Design the upright for the corners of a wheeled stand in a wet-process room. It fills the 564 mm between a base rail and a top rail, both 30 mm wide, and is joined to them for good. A 25 mm square cross rail meets its inner face, centred 513.5 mm above the foot. On the outer face a plastic side panel is held by two removable M4 screws on the centreline, 75 and 435 mm above the foot; nobody can reach behind them. The post carries up to 370 N downward, and 16 N sideways at its top when the stand is on a ramp. The stand has four, so 800 are needed a year.

Loads are small here. Fixed only at its foot, the post sees 16 × 564 = 9,000 N mm, which is 6 MPa in a 30 × 25 × 2 mm tube, and the downward load adds 2 MPa. Fitting the rails and holding the panel's screws decide the section instead.

I saw it from 304 stainless tube, with the 30 mm side across the rails, and TIG-weld it. A 2 mm wall is too thin for a useful M4 thread and its back is out of reach, so the screws go into blind rivet nuts. Their 6 mm holes are drilled through the outer wall only, 75 and 435 mm from the foot, and countersunk to 7 mm so that the nuts' heads sit flush under the panel.

The nuts are set after welding. Until then their holes let the hot air out, so the post needs no separate vent.

The part in CadQuery (millimetres):

```python
"""Stand post."""

import cadquery as cq

STAND_W, STAND_H = 30, 25  # tube of the stand
TUBE_R = 3
TUBE_WALL = 2
CASTOR_H = 100
NUT_HOLE, NUT_HEAD = {4: 6, 5: 7}, 0.5  # blind rivet nuts M4 and M5 with a small countersunk head
BASE_TOP = CASTOR_H + STAND_H
STAND_TOP = 714
SIDE_SCREW_Z = (200, 560)

width = STAND_W
height = STAND_H
length = STAND_TOP - STAND_H - BASE_TOP
nuts = [(4, z - BASE_TOP) for z in SIDE_SCREW_Z]

bore = (
    cq.Workplane("XY")
    .rect(width - 2 * TUBE_WALL, height - 2 * TUBE_WALL)
    .extrude(length)
    .edges("|Z")
    .fillet(TUBE_R - TUBE_WALL)
)
tube = (
    cq.Workplane("XY")
    .rect(width, height)
    .extrude(length)
    .edges("|Z")
    .fillet(TUBE_R)
    .cut(bore)
)
for thread, z in nuts:
    tube = (
        tube.copyWorkplane(cq.Workplane("YZ", origin=(width / 2, 0, 0)))
        .pushPoints([(0, z)])
        .cskHole(NUT_HOLE[thread], NUT_HOLE[thread] + 2 * NUT_HEAD, 90, depth=TUBE_WALL)
    )

result = tube
```
